Four screws hold the plastic cover of a pressure regulator down on its seal, and we need 40,000 a year. All heights are from the aluminium deck under the cover.
- The deck has M3 threads, 7.5 mm deep in holes drilled 8.5 mm deep.
- The cover's seat for the head is at 63.5 mm, in PC-ABS, round a hole of 3.6 mm. Below it the hole narrows to 3.4 mm at 55 mm, then opens to between 4.4 and 5.6 mm.
- The seat lies in an open corner notch 4 mm deep, whose walls are 5 mm from the screw's axis. The head must not stand above the notch.
- Tightening torque is 0.2 N m, from above, with a common screwdriver.
- The head is exposed to the air of machine halls and to water jets, at 10 to 45 °C.

From the head's seat to the deck is 63.5 mm. A length of 70 mm puts 6.5 mm of M3 into the thread, more than two diameters, and stays 2 mm off the bottom of the hole.

That is longer than stock M3 screws, so it is made for the job. At 40,000 a year cold heading is the natural way: wire is headed in two blows and the thread is rolled, with hardly any waste. C10C is soft enough to head. The load asks for no more: 0.2 N m gives about 0.2 / (0.2 × 0.003) = 330 N, or 66 MPa in the thread. Nickel plating protects the exposed head.

The pan head is 5.6 mm wide and bears on about 14.6 mm² of plastic, at 330 / 14.6 = 23 MPa. A countersunk head would wedge the plastic apart. At 2.4 mm high it sits well inside the notch, and its cross recess centres the driver. The tip is chamfered, because it has to find its thread unseen at the bottom of a deep hole.

The model, in CadQuery:

```python
"""Cover screw. Z = 0 is the underside of the head, 63.5 mm above the deck."""

import cadquery as cq

M3 = (3, 0.5, 2.5)
COVER_SCREW_L = 70

PAN_HEADS = {2.2: (4.2, 1.8), 2.9: (5.5, 2.4), 3: (5.6, 2.4), 4: (8, 3.1)}
PAN_DOME, RECESS = 0.55, (0.55, 0.15, 0.55)  # as shares of the head
d = M3[0]
length = COVER_SCREW_L
pointed = False

head, height = PAN_HEADS[d]
screw = cq.Workplane("XY").circle(head / 2).extrude(height)
screw = screw.faces(">Z").edges().fillet(PAN_DOME * height)

# cross recess
slot = (
    cq.Workplane("XY", origin=(0, 0, height))
    .rect(RECESS[0] * head, RECESS[1] * head)
    .extrude(-RECESS[2] * height)
)
cross = slot.union(slot.rotate((0, 0, 0), (0, 0, 1), 90))
screw = screw.cut(cross)

shank = (
    cq.Workplane("XY")
    .circle(d / 2)
    .extrude(-length)
    .faces("<Z")
    .edges()
    .chamfer((0.4 if pointed else 0.12) * d)
)

result = screw.union(shank)
```
